All the thrust of a ball screw, 1,357 N either way, goes through this block into the base. x runs from its motor side, y from the screw axis, z from the module's underside; axis z 46.

- Inside: lock nut 21 across (its socket needs 24) from x 1.4 to 9, then two bearings, outside 28, from x 9 to 25. A cap, flange 45 × 4.2, spigot 28, ends flush at x 32, with four M3 screws on a 36 circle at 45°.
- At x 0: a coupling 30 across turns against the face.
- Below: seat z 10 between shoulders 63 apart; M5 screws at x 6 and 26, y ±24; 6 mm dowels at x 16, y ±24, standing 7 mm up.
- Above: cover ribs at y ±12.5 to ±22.5, underside z 68; M4 screws at x 6, y ±17.5.
- At x 32: buffers with M4 studs 8 long, y ±26, z 60.

1,200 a year.

The bearing seat must stand square and at the right height over the foot, so both are cut in one set-up, from 6061-T6 plate.

The block is 32 long and 62.9 wide, 0.05 mm from each shoulder. A 28 bore holds the bearings against a 2 mm shoulder; beyond it a 24 bore passes the lock nut's socket. The cap's recess is 5 deep, 0.8 more than its flange, so the cap presses on the rings and not on the block. A relief 33 across and 1.5 deep keeps the coupling from rubbing.

Thrust 36 mm above the foot makes 49 N m, which loads the far pair of M5 screws with about 890 N each. Their threads are 13 deep. The dowels take the shear. One has a round hole, the other a slot across the module: close along the thrust, free in the dowels' spacing.

The top is cut to z 68 under the ribs and leaves a tongue 24 wide between them, which keeps the cover within 0.5 mm of centre.

The model, in build123d:

```python
"""Fixed block."""

from math import cos, radians, sin
from build123d import *

PITCH = {3: 0.5, 4: 0.7, 5: 0.8, 6: 1}
RUN_OUT = 3  # pitches drilled beyond a blind thread
EDGE = 0.4  # chamfer on edges and hole mouths
DEBURR = 0.3  # chamfer on the edges of inner pieces
LEAD_IN = 0.5  # chamfer on seats and pilots
AXIS_Z = 46
SEAT_Z = 10  # milled seat of rails, bearing blocks and motor plate
RAIL_Y = 24
RAIL_W = 15
SHOULDER_Y = RAIL_Y + RAIL_W / 2
PORT_Y = 17.5
RIB_Z = 68
COVER_SCREW_X = 62
COVER_THREAD = 10  # in the fixed block
BLOCK_W = 2 * SHOULDER_Y - 0.1  # between the base's shoulders
BLOCK_R = 1
FOOT_THREAD = 13
FIXED_X, FIXED_L = 56, 32
FIXED_END = FIXED_X + FIXED_L
FIXED_FEET = (6, 26)
HUB_RELIEF_D, HUB_RELIEF = 33, 1.5  # keeps the block clear of the turning coupling
FIXED_BORE_D = 24  # passes the lock nut and its socket
TONGUE_W, TONGUE_Z = 24, 72  # between the cover's ribs
DOWEL_D = 6
DOWEL_DEPTH = 8
DOWEL_SLOT_BAND = 0.015  # plus or minus, on each flank of the slot that takes the +y dowel
DOWEL_SLOT_W, DOWEL_SLOT_RUN = DOWEL_D + 2 * DOWEL_SLOT_BAND, 1  # it points at the round hole: free in the dowels' distance, close along the thrust
BUFFER = dict(piece="Buffer", d=12, length=15, stud=4, stud_l=8)
BUFFER_Y, BUFFER_Z, BUFFER_THREAD = 26, 60, 10
THRUST_BEARING = dict(bore=12, ring=17.1, outside=28)  # 7001
BEARING_W = 8
CAP_L = 7
CAP_PCD = 36
CAP_RECESS_D, CAP_RECESS = 46, 5  # 0.8 deeper than the flange: the spigot clamps even the narrowest pair of rings
CAP_THREAD = 9
THRUST_X = FIXED_END - CAP_L - 2 * BEARING_W
SIDES = (-1, 1)
DOWN = (Align.CENTER, Align.CENTER, Align.MAX)
UP = (Align.CENTER, Align.CENTER, Align.MIN)


def bolt_circle(diameter, angles=(45, 135, 225, 315), height=AXIS_Z):
    """(y, z) of holes round the screw's axis."""
    return [(diameter / 2 * cos(radians(a)), height + diameter / 2 * sin(radians(a))) for a in angles]


def pair(y, z):
    return [(side * y, z) for side in SIDES]


CAP_HOLES = bolt_circle(CAP_PCD)
BUFFERS = pair(BUFFER_Y, BUFFER_Z)
DOWEL_X = FIXED_X + FIXED_L / 2


def facing(way, points):
    """Places on a face that looks that way."""
    return Locations(*[Plane(point, z_dir=way).location for point in points])


def end_face(x, way, points):
    """Places (y, z) on an end face at x, which looks to the tail (1) or to the motor (-1)."""
    return facing((way, 0, 0), [(x, y, z) for y, z in points])


def drilled(diameter, depth, mouth=0):
    Cylinder(diameter / 2, depth, align=DOWN, mode=Mode.SUBTRACT)
    if mouth:
        Cone(diameter / 2, diameter / 2 + mouth, mouth, align=DOWN, mode=Mode.SUBTRACT)


def tapped(size, depth, mouth=EDGE):
    drilled(size - PITCH[size], depth + RUN_OUT * PITCH[size])
    drilled(size, depth, mouth)


def symmetric_outline(corners, crown=None):
    """A section from the corners (y, z, radius) of its right half, bottom to top; closed by an arc through the crown, if it has one."""
    right = [(y, z) for y, z, _ in corners]
    left = [(-y, z) for y, z in reversed(right)]
    with BuildSketch() as outline:
        with BuildLine():
            Polyline(*left, *right)
            if crown:
                ThreePointArc(right[-1], (0, crown), left[0])
            else:
                Line(right[-1], left[0])
        make_face()
        for y, z, radius in corners:
            if radius:
                fillet([v for v in outline.vertices() if abs(abs(v.X) - y) + abs(v.Y - z) < 0.01], radius)
    return outline.sketch


def block_outline(top):
    """What stands on the base's seat, between its shoulders."""
    return symmetric_outline([(BLOCK_W / 2, SEAT_Z, BLOCK_R), (BLOCK_W / 2, top, BLOCK_R)])


def dowel_slot():
    """On the fixed block's foot."""
    with BuildSketch(Plane.XY.offset(SEAT_Z)) as slot:
        with Locations((DOWEL_X - FIXED_X, RAIL_Y)):
            SlotCenterToCenter(DOWEL_SLOT_RUN, DOWEL_SLOT_W, rotation=90)
    return slot.sketch


outline, slot = block_outline(TONGUE_Z), dowel_slot()
with BuildPart() as block:
    extrude(Plane.YZ * outline, FIXED_L, dir=(1, 0, 0))
    chamfer(block.faces().filter_by(Axis.X).edges(), DEBURR)
    with Locations(*[(FIXED_L / 2, s * (TONGUE_W + BLOCK_W) / 2, RIB_Z) for s in SIDES]):  # rebates for the cover's ribs
        Box(FIXED_L, BLOCK_W, TONGUE_Z - RIB_Z, align=UP, mode=Mode.SUBTRACT)
    with end_face(0, -1, [(0, AXIS_Z)]):
        drilled(HUB_RELIEF_D, HUB_RELIEF, EDGE)
    with end_face(HUB_RELIEF, -1, [(0, AXIS_Z)]):
        drilled(FIXED_BORE_D, FIXED_L, LEAD_IN)
    with end_face(FIXED_L, 1, [(0, AXIS_Z)]):
        drilled(CAP_RECESS_D, CAP_RECESS, EDGE)
    with end_face(FIXED_L - CAP_RECESS, 1, [(0, AXIS_Z)]):
        drilled(THRUST_BEARING["outside"], FIXED_END - CAP_RECESS - THRUST_X, LEAD_IN)
    with end_face(FIXED_L - CAP_RECESS, 1, CAP_HOLES):
        tapped(3, CAP_THREAD)
    with end_face(FIXED_L, 1, BUFFERS):
        tapped(BUFFER["stud"], BUFFER_THREAD)
    with Locations(*[(COVER_SCREW_X - FIXED_X, s * PORT_Y, RIB_Z) for s in SIDES]):
        tapped(4, COVER_THREAD)
    with facing((0, 0, -1), [(x, s * RAIL_Y, SEAT_Z) for x in FIXED_FEET for s in SIDES]):
        tapped(5, FOOT_THREAD)
    with facing((0, 0, -1), [(DOWEL_X - FIXED_X, s * RAIL_Y, SEAT_Z) for s in SIDES]):
        drilled(DOWEL_D - 0.2, DOWEL_DEPTH + 1)
    with facing((0, 0, -1), [(DOWEL_X - FIXED_X, -RAIL_Y, SEAT_Z)]):
        drilled(DOWEL_D, DOWEL_DEPTH, EDGE)
    extrude(slot, DOWEL_DEPTH, mode=Mode.SUBTRACT)
    chamfer(block.edges(Select.LAST).group_by(Axis.Z)[0], EDGE)

result = block.part
```
